Drive shaft for a pair of belt axes: a motor turns one end, and the other end drives the second axis. Distances are from the pulley's middle.

- Pulley: 12 mm bore, 24 mm long, with a keyway for a 4 x 4 x 14 mm key. It is bonded on and must be located endways.
- Two ball bearings, 10 x 22 x 6 mm, pressed on. Their seats end at 19.5 mm on each side; on one side a 1 mm spring washer lies between bearing and seat.
- Clamp couplings with 10 mm bores, from 34 to 48.25 mm on both sides. Nothing may pass 50 mm.
- Torque up to 1.6 N m, reversing. Belt pull up to 434 N across the pulley, if this axis takes the whole thrust.
- Indoors; 150 a year.

Bending decides the middle: 434 x 15.5 x 16.5 / 32 = 3,470 N mm between the bearings. The key seat, 2.5 mm deep, leaves a core of 9.5 mm, and the stress there is 41 MPa. The torque adds about 8 MPa in the 10 mm ends. Plain C45, turned and then ground on its seats, is ample.

The body is 11.98 mm thick, which leaves room for the bonding compound. A collar of 15 mm, 1 mm wide, stops the pulley on one side only, so the pulley slides on from the other. The bearing shoulders are at 13.5 and 12.5 mm; the difference is the spring washer's 1 mm.

The bearing seats are 10.01 mm and the ends beyond them 9.99 mm, so a bearing slides along freely and is pressed only over its last 6 mm. Both ends stop at 48 mm, which puts 14 mm of shaft into each coupling.

The model, in FreeCAD:

```python
"""Through shaft."""

import FreeCAD as App
import Part
from FreeCAD import Vector

EDGE = 0.5
LEAD_IN = 0.3
PULLEY_L = 24
PULLEY_BORE = 12
KEY_W = 4
KEY_L = 14
KEY_SEAT = 2.5
BEARING_BORE = 10
BEARING_W = 6
WAVE_WASHER = (18, 21.6, 1)
SPINDLE_END = 19.5  # the floor of each cap's seat
SHOULDERS = {1: SPINDLE_END - BEARING_W, -1: SPINDLE_END - WAVE_WASHER[2] - BEARING_W}
SHAFT_D = PULLEY_BORE - 0.02  # retaining compound fills this play and the key's
COLLAR_D, COLLAR_L = 15, 1
JOURNAL_D, STUB_D = BEARING_BORE + 0.01, BEARING_BORE - 0.01
FLUSH_END, STUB_END = 22, 48


def shaft_end(way, stub):
    """(radius, distance from the middle) from one end of a pulley shaft in to its body. The end on +z has the pulley's collar."""
    body, journal, shoulder, end = SHAFT_D / 2, JOURNAL_D / 2, SHOULDERS[way], STUB_END if stub else FLUSH_END
    side = [(STUB_D / 2 - EDGE, end), (STUB_D / 2, end - EDGE), (STUB_D / 2, shoulder + BEARING_W + EDGE), (journal, shoulder + BEARING_W), (journal, shoulder)]
    if way < 0:
        return side + [(body - LEAD_IN, shoulder), (body, shoulder - LEAD_IN)]
    seat = PULLEY_L / 2
    return side + [(body, shoulder), (body, seat + COLLAR_L), (COLLAR_D / 2, seat + COLLAR_L), (COLLAR_D / 2, seat), (body, seat)]


top_stub = True
bottom_stub = True

side = shaft_end(1, top_stub) + [(r, -z) for r, z in reversed(shaft_end(-1, bottom_stub))]
corners = [(0, side[0][1]), *side, (0, side[-1][1])]
points = [Vector(r, 0, z) for r, z in corners]
profile = Part.Face(Part.makePolygon(points + points[:1]))
piece = profile.revolve(Vector(0, 0, 0), Vector(0, 0, 1), 360)

floor = PULLEY_BORE / 2 - KEY_SEAT
r = KEY_W / 2
h = KEY_L / 2 - r
slot = Part.Wire([
    Part.LineSegment(Vector(floor, r, -h), Vector(floor, r, h)).toShape(),
    Part.Arc(Vector(floor, r, h), Vector(floor, 0, h + r), Vector(floor, -r, h)).toShape(),
    Part.LineSegment(Vector(floor, -r, h), Vector(floor, -r, -h)).toShape(),
    Part.Arc(Vector(floor, -r, -h), Vector(floor, 0, -h - r), Vector(floor, r, -h)).toShape(),
])
piece = piece.cut(Part.Face(slot).extrude(Vector(KEY_W, 0, 0)))

result = piece
Part.show(result)
```
